Behind the hood of a trenching machine a hinged plate stops flying soil and lays it back in the trench. The soil lifts it; its own weight closes it. Distances are along the plate from the hinge axis.
- Hood: two side plates, outer faces 578 mm apart. The closed flap rests on their rear edges, 28 mm behind the hinge axis, from 10 to 163 below it.
- Open limit: 60 degrees, where the part above the axis must land on flats of the same plates, 10 to 32 above.
- Two hinge brackets, centred 210 either side of the middle and 150 wide. Each has two M10 bolts 90 apart, 20 below the axis.
- Stones strike it at up to 7.5 m/s.
- Operators handle the edges. 300 a year.

This is a plate that must be heavy enough to fall shut and cheap to straighten or replace, so it is 3 mm S235, laser-cut, bent once and painted.

It is 610 wide and overlaps the side plates by 16 at each end. It hangs to 198 below the hinge, past the ends of the plates. The last 22 mm are bent back by 50°. That lip stiffens the free edge where stones hit, and lets the flap ride over the laid soil rather than dig into it.

Above the hinge the plate goes on for 24 mm, so that 14 mm of it land on the flats when the flap is wide open. No separate stop is needed. Between the brackets a notch 210 wide, down to 21 below the axis, opens the top edge.

Four 11 holes take the bracket bolts. Every edge round the outline and the notch is broken by 0.3 for the hands. That alone would leave square points at the four outer corners and the two at the mouth of the notch, so those corners are rounded to 10. At the ends the rounding stops 6 outside the side plates, so it takes nothing from what lands on the flats.

The model, in build123d:

```python
"""Soil flap. About its hinge: X runs down it, Z across. It has a lip along the bottom and a notch between the hinges."""

import math
from build123d import *

SIDES = (-1, 1)
EDGE_BREAK = 0.3  # on the cut edges of sheet that a hand meets
CLEAR = {3: 3.2, 4: 4.5, 6: 6.6, 8: 9, 10: 11, 12: 13.5, 16: 17.5}
FLAP_OFF = 28
FLAP_WIDTH, FLAP_ABOVE, FLAP_BELOW, FLAP_T, FLAP_NOTCH = 610, 24, 198, 3, (210, 45)
FLAP_CORNER = 10  # on the corners that a hand meets
HINGE_X = 210
HINGE_BOLTS = 90
HINGE_BOLT_DOWN = 20


def polar(r, angle, about=(0, 0)):
    return about[0] + r * math.cos(math.radians(angle)), about[1] + r * math.sin(math.radians(angle))


def facing_up(edges):
    face = Face(Wire(edges))
    return face if face.normal_at().Z > 0 else -face


def outline(*corners):
    """A face through corners (x, y), or (x, y, radius) where they are rounded."""
    spots, runs = [Vector(c[0], c[1]) for c in corners], []
    for k, corner in enumerate(corners):
        here = spots[k]
        back, on = (spots[k - 1] - here).normalized(), (spots[(k + 1) % len(spots)] - here).normalized()
        if len(corner) > 2 and corner[2]:
            half = math.radians(back.get_angle(on)) / 2
            reach, rise = corner[2] / math.tan(half), corner[2] / math.sin(half) - corner[2]
            runs.append([here + back * reach, here + (back + on).normalized() * rise, here + on * reach])
        else:
            runs.append([here])
    edges = []
    for run, following in zip(runs, runs[1:] + runs[:1]):
        edges += [Edge.make_three_point_arc(*run)] if len(run) > 1 else []
        edges += [Edge.make_line(run[-1], following[0])] if (run[-1] - following[0]).length > 1e-6 else []
    return facing_up(edges)


def bent(corners, t, radius):
    """The section of a sheet that lies left of a line through corners; bends have that inside radius, or a corner's own."""
    spots = [Vector(c[0], c[1]) for c in corners]
    lefts = [Vector(a.Y - b.Y, b.X - a.X).normalized() for a, b in zip(spots, spots[1:])]
    near, far = [], []
    for k, (spot, corner) in enumerate(zip(spots, corners)):
        before, after = lefts[max(k - 1, 0)], lefts[min(k, len(lefts) - 1)]
        other = spot + (before + after) * (t / (1 + before.dot(after)))
        turn, inside = before.cross(after).Z, corner[2] if len(corner) > 2 else radius
        near.append((spot.X, spot.Y, (inside + t * (turn > 0)) * (abs(turn) > 1e-9)))
        far.append((other.X, other.Y, (inside + t * (turn < 0)) * (abs(turn) > 1e-9)))
    return outline(*near, *far[::-1])


def cut_edges(sheet):
    """The long square edges that the laser leaves on a sheet piece."""
    normals = {}
    for face in sheet.faces():
        for edge in face.edges():
            normals.setdefault(edge, []).append(face.normal_at(edge @ 0.5))
    return [edge for edge, pair in normals.items() if edge.length > 20 and abs(pair[0].dot(pair[-1])) < 0.5 and not edge.is_closed]


deburred = True

with BuildPart() as flap:
    extrude(bent([polar(22, -50, (FLAP_BELOW - 14, -FLAP_OFF)), (FLAP_BELOW - 14, -FLAP_OFF), (-FLAP_ABOVE, -FLAP_OFF)], FLAP_T, FLAP_T), amount=FLAP_WIDTH / 2, both=True)
    with BuildSketch(Plane.XZ.offset(FLAP_OFF)):
        with Locations((-FLAP_ABOVE, 0)):
            RectangleRounded(2 * FLAP_NOTCH[1], FLAP_NOTCH[0], 6)
        with Locations(*[(HINGE_BOLT_DOWN, a * HINGE_X + b * HINGE_BOLTS / 2) for a in SIDES for b in SIDES]):
            Circle(CLEAR[10] / 2)
    extrude(amount=FLAP_T, mode=Mode.SUBTRACT)
    # the outer corners and the mouth of the notch: edges through the sheet, above the hinge or on the lip
    fillet([edge for edge in flap.edges() if abs(edge.length - FLAP_T) < 0.01 and not 0 < (edge @ 0.5).X < FLAP_BELOW - 14], FLAP_CORNER)
    if deburred:
        chamfer(cut_edges(flap.part), EDGE_BREAK)  # it runs on from the long edges round corners, bend and notch

result = flap.part
```
